Technicians unplug a robot's display through a hand hole in the wall behind it. Between visits that hole needs a cover, which must also let in air for the display: 22 W, with an outlet higher up the wall.

Taken from the middle of the hole, x across and y up:

- Hole: 260 x 60, corners R10, in a flat painted steel wall.
- M4 nuts in the wall at x = ±141, y = 0.
- A food tray's surface lies at y = -53.5, and the brackets of the next tray begin at y = 157. Plates are pushed up against the wall.
- Fingers must not get in.
- Removed with one hand tool, from the tray side.
- It is seen by guests and wiped daily.

Quantity: 200 a year.

Plates slide against this wall, so the cover is a flat sheet of 1.2 mm DC01 with no folded edge to catch them. It measures 300 x 74 mm: 20 mm of lap at each end makes room for the screws, and 7 mm above and below covers the hole. Its lower edge stays 16.5 mm above the tray's surface.

Twenty slots of 34 x 4 mm, in four rows of five, let in the air through about 2,650 mm². The field is 210 x 43 mm, so all of it lies over the hole. At 4 mm wide the slots keep fingers out.

Two 4.5 mm holes take M4 screws. Laser cutting makes the outline, slots and holes in one pass, and powder coating gives a surface that can be wiped.

CAD program (CadQuery, mm):

```python
"""Hatch. Covers the hand hole behind the display's plugs, and lets in its cooling air."""

import cadquery as cq

SKIN = 1.2
CLEAR = {3: 3.4, 4: 4.5, 5: 5.5, 6: 6.6}
WALL_VENTS = (5, 4)
HATCH_COVER = (300, 74)
HATCH_SCREW_X = 141
VENT_L, VENT_W, VENT_PITCH, VENT_ROW = 34, 4, 44, 13


def vents():
    return (
        cq.Workplane("XY")
        .rarray(VENT_PITCH, VENT_ROW, *WALL_VENTS)
        .slot2D(VENT_L, VENT_W)
        .extrude(SKIN)
    )


result = (
    cq.Workplane("XY")
    .rect(*HATCH_COVER)
    .extrude(SKIN)
    .edges("|Z")
    .fillet(8)
    .cut(vents())
    .cut(
        cq.Workplane("XY")
        .pushPoints([(-HATCH_SCREW_X, 0), (HATCH_SCREW_X, 0)])
        .circle(CLEAR[4] / 2)
        .extrude(SKIN)
    )
)
```
